This piece is the front half of a swimming robot's back, over a clear pressure tube. Measure x aft from the front edge of the nose ring (the clear dome reaches 28 mm ahead of it) and z up from the tube's axis. It spans x 23 to 199 and floods with water. Below it lie a 100 mm flange (x 23 to 37, with an M3 thread in its crown at x 28), the 100 mm tube, and a band 104.3 mm across at x 37 to 61. The sides must stay clear below z 30, for lights. A nose ring screws to the front face at y ±27, z 52. Behind, a tongue 44 mm wide with its top at z 66 reaches forward to x 169, with a pilot hole for a 2.2 mm screw in its top at x 174, and a 38 mm transducer stands at x 199. A 26 mm strap from x 33 to 59, rolled to 45.4 mm inside radius, and a 27 mm round patch centred at x 78 are glued on top. Thirty a year; weight on the back upsets trim.

A curved shell with this many seats, at 30 a year, suits sintered nylon: no mould, and PA12 stands water. The outside is a smooth loft that rises toward the transducer, cut off level at z 30 to free the lights.

Underneath, the cradle is 100.4 mm on the turned flange but 101.4 mm on the less exact cast tube, with a wider groove for the band. Between x 63 and 165 the back is hollowed to a 3 mm skin, which saves powder and weight in air. Under water it hardly alters the trim, since the water that fills it weighs about as much as PA12. A 3 mm floor stays under the patch's recess. A 3 mm hole near the rear end of the hollow lets its air out; trapped air would spoil the trim.

One M3 screw into the flange's crown holds the front. At the rear the fairing laps over the tongue, with a small screw at x 174, so neither end can lift. Strap and patch lie in recesses with 0.2 mm play.

CAD program (FreeCAD, mm):

```python
"""Front fairing."""

import math
import FreeCAD as App
import Part
from FreeCAD import Vector

PLAY = 0.2  # a side, in printed sockets
PILOT = {2.2: 1.7, 2.9: 2.3, 3.5: 2.7}  # for thread-forming screws
CLEAR = {2: 2.3, 2.2: 2.5, 2.5: 2.7, 2.9: 3.3, 3: 3.4, 3.5: 4, 4: 4.5, 5: 5.5, 6: 6.6}
COLLAR_T = 14
FLOOD_D = 3
BACK = [(23, 55, -58, 66, 0, 2), (60, 55, -58, 67, 0, 2), (120, 55, -58, 72, 0, 2), (195, 55, -58, 77, 0, 2), (240, 55, -58, 75, 0, 2), (272, 55, -58, 68, 0, 2), (288, 55, -59, 63, 0, 2)]
NOSE_END, BACK_SEAM, TAIL_START, WINDOW_TOP, SKIN_WALL = 23, 199, 288, 30, 3
FISH_D = 100
FISH_SIDE_HOLE = 5
FISH_SIDE_ANGLES = (90, 280)  # of the flange's two screws; the first, in its crown, holds this piece
FISH_TUBE_L = TAIL_START - NOSE_END - 2 * COLLAR_T
CRADLE_D, TUBE_ROOM = FISH_D + 2 * PLAY, FISH_D + 1.4  # on the turned collars, and round the cast tube
BAND_W = 24
BAND_T = 2
BAND_X = (37, 255)
STRAP_X = 33
STRAP_W = 26
STRAP_R = 45.4
STRAP_Z = 20.4
STRAP_ARC = 104
PATCH_X = 78
PATCH_D = 27
PATCH_Z = 65
TRANSDUCER_D = 38
TONGUE_X, TONGUE_HALF, TONGUE_TOP, TONGUE_SCREW = 169, 22, 66, 174
NOSE_SCREWS = [(-27, 52), (27, 52)]
END_SCREW_SEAT = 4
RADIAL_SEAT = 55
FLOOD_X = {"front": 161, "tail": 298}  # they let the air out of the hollow skin
UP = Vector(0, 0, 1)
AFT = Vector(1, 0, 0)


def polar(r, angle):
    return r * math.cos(math.radians(angle)), r * math.sin(math.radians(angle))


def rod(d, start, way, length):
    cylinder = Part.makeCylinder(d / 2, length)
    cylinder.Placement = App.Placement(Vector(*start), App.Rotation(UP, way))
    return cylinder


def block(xs, ys, zs):
    return Part.makeBox(xs[1] - xs[0], ys[1] - ys[0], zs[1] - zs[0], Vector(xs[0], ys[0], zs[0]))


def both(size):
    return -size / 2, size / 2


def row_at(rows, x):
    """The row at x, on curves that pass through the given rows and never overshoot them."""
    rates = [[(v - u) / (b[0] - a[0]) for u, v in zip(a, b)] for a, b in zip(rows, rows[1:])]
    slopes = [rates[0], *([2 * p * q / (p + q) if p * q > 0 else 0 for p, q in zip(a, b)] for a, b in zip(rates, rates[1:])), rates[-1]]
    k = max(0, min(len(rows) - 2, sum(r[0] <= x for r in rows) - 1))
    h = rows[k + 1][0] - rows[k][0]
    t = (x - rows[k][0]) / h
    return [(1 + 2 * t) * (1 - t) ** 2 * a + t * (1 - t) ** 2 * h * p + t * t * (3 - 2 * t) * b + t * t * (t - 1) * h * q
            for a, b, p, q in zip(rows[k], rows[k + 1], slopes[k], slopes[k + 1])]


def skin(rows, x0, x1, count, wall=0, seam=270):
    """A smooth body along x through the rows, or the room inside its wall."""
    sections = []
    for k in range(count):
        x, half, low, high, mid, n = row_at(rows, x0 + (x1 - x0) * k / (count - 1))
        points = []
        for c, s in (polar(1, seam + a) for a in range(0, 360, 18)):
            r = (abs(c) ** n + abs(s) ** n) ** (-1 / n)
            points.append(Vector(x, (half - wall) * r * c, mid + r * s * ((high - mid if s > 0 else mid - low) - wall)))
        curve = Part.BSplineCurve()
        curve.interpolate(Points=points, PeriodicFlag=True, Parameters=[float(i) for i in range(21)])
        sections.append(Part.Wire([curve.toShape()]))
    return Part.makeLoft(sections, True, False, False, 8)


def hull_room():
    """The cradle for the tube and its bands; the second band lies aft of this piece."""
    return [
        rod(CRADLE_D, (0, 0, 0), AFT, TAIL_START + 1),
        rod(TUBE_ROOM, (NOSE_END + COLLAR_T, 0, 0), AFT, FISH_TUBE_L),
        rod(TUBE_ROOM + 2 * BAND_T, (BAND_X[0] - PLAY, 0, 0), AFT, BAND_W + 2 * PLAY),
    ]


def radial_screw(angle):
    """The seat of a screw into the front flange, and the way it faces."""
    way = Vector(0, *polar(1, angle))
    return Vector(NOSE_END + FISH_SIDE_HOLE, 0, 0) + way * RADIAL_SEAT, way


def radial_screw_hole(angle):
    seat, way = radial_screw(angle)
    return [rod(CLEAR[3], seat, way * -1, 10), rod(6.2, seat, way, 20)]


room = skin(BACK, NOSE_END, BACK_SEAM, 8, SKIN_WALL)
room = room.common(block((STRAP_X + STRAP_W + 4, TONGUE_X - 4), both(80), (WINDOW_TOP + 4, 100)))
room = room.cut(rod(PATCH_D + 8, (PATCH_X, 0, PATCH_Z - SKIN_WALL), UP, 20))

recess = block((STRAP_X - PLAY, STRAP_X + STRAP_W + PLAY), both(120), (STRAP_Z + polar(STRAP_R, STRAP_ARC / 2 + 1)[0], 100))
recess = recess.cut(rod(2 * STRAP_R, (0, 0, STRAP_Z), AFT, 100))

fairing = skin(BACK, NOSE_END, BACK_SEAM, 9)
cuts = [
    block((0, TAIL_START), both(140), (-80, WINDOW_TOP)),
    room,
    recess,
    *hull_room(),
    block((TONGUE_X - PLAY, BACK_SEAM + 1), both(2 * (TONGUE_HALF + PLAY)), (0, TONGUE_TOP)),
    rod(TRANSDUCER_D + 2 * PLAY, (BACK_SEAM, 0, 0), UP, 100),
    rod(PATCH_D + 2 * PLAY, (PATCH_X, 0, PATCH_Z), UP, 20),
    *radial_screw_hole(FISH_SIDE_ANGLES[0]),
    rod(FLOOD_D, (FLOOD_X["front"], 0, 0), UP, 100),
    *[rod(PILOT[2.2], (NOSE_END, y, z), AFT, 7) for y, z in NOSE_SCREWS],
    rod(CLEAR[2.2], (TONGUE_SCREW, 0, TONGUE_TOP - 1), UP, 10),
    rod(4.6, (TONGUE_SCREW, 0, TONGUE_TOP + END_SCREW_SEAT), UP, 20),
]
for tool in cuts:
    fairing = fairing.cut(tool)

result = fairing.removeSplitter()
Part.show(result)
```
